The control surfaces of our drone are soft foam, and each is moved by a pushrod on a nylon horn. Design the piece that anchors the horn. The same piece serves two ailerons and one elevator, 1,200 a year.

Measure from the horn's centre, 21 mm behind the surface's hinge line, positive aft. The horn's base is 21.5 x 9, from -11 to 10.5. Two M2 screws pass through it at 0.5 and 6, on the middle line, and need nuts on the far side. The pushrod acts 12 above the foam's skin and pulls or pushes with up to 20 N, parallel to the skin.

You have from -16 to 19 lengthwise and 40 across. The foam is only about 8 to 12 thick here, and the piece should finish flush with its skin.

The pad's back lies 3 mm below the skin, so the pushrod acts 15 mm above the foam that carries the pad. Twenty newtons at 15 mm is a tipping moment of 300 N mm. The horn's narrow base alone would dig into the foam, so the pad has to spread it. At 24 x 20 the pressure at its edge is 300 / (20 x 24² / 6) = 0.16 MPa.

I cut it by laser from 3 mm birch plywood, which glues well to foam and leaves most of the thin surface's depth alone. A metal plate would be heavier and would hold no better in the glue.

The two screw holes are 2.2, clearance for M2, and are drilled. They sit at 0.5 and 6 to suit the horn, with the nuts against the back of the wood, so the screws clamp horn and pad without squeezing any foam. The corners have a radius of 3, to match a moulded seat. It has no hand, so one pattern does for all three surfaces.

The part in build123d (millimetres):

```python
"""Horn pad."""

from build123d import *

PLY = 3
M2_CLEAR = 2.2
HORN_PAD = (24, 20)
HORN_SCREWS = (0.5, 6)


def extent(limits):
    return limits[1] - limits[0]


def about(centre, size):
    return centre - size / 2, centre + size / 2


def outline(points, radius=0):
    with BuildSketch() as shape:
        Polygon(*points, align=None)
        if radius:
            fillet(shape.vertices(), radius)
    return shape.sketch


def prism(sketch, z, mode=Mode.SUBTRACT, at=Plane.XY):
    """The sketch, extruded between the heights z over the plane at."""
    extrude(at.offset(z[0]) * sketch, extent(z), dir=at.z_dir, mode=mode)


def slab(x, y, z, radius=0, mode=Mode.SUBTRACT, at=Plane.XY):
    """A block between limits, with its upright corners rounded."""
    prism(outline([(x[0], y[0]), (x[1], y[0]), (x[1], y[1]), (x[0], y[1])], radius), z, mode, at)


def rounds(centres, d, z, mode=Mode.SUBTRACT, at=Plane.XY):
    """Round holes or bosses between the heights z."""
    with BuildSketch() as circles:
        with Locations(*centres):
            Circle(d / 2)
    prism(circles.sketch, z, mode, at)


with BuildPart() as pad:
    slab(about(0, HORN_PAD[0]), about(0, HORN_PAD[1]), (0, PLY), 3, Mode.ADD)
    rounds([(x, 0) for x in HORN_SCREWS], M2_CLEAR, (0, PLY))

result = pad.part
```
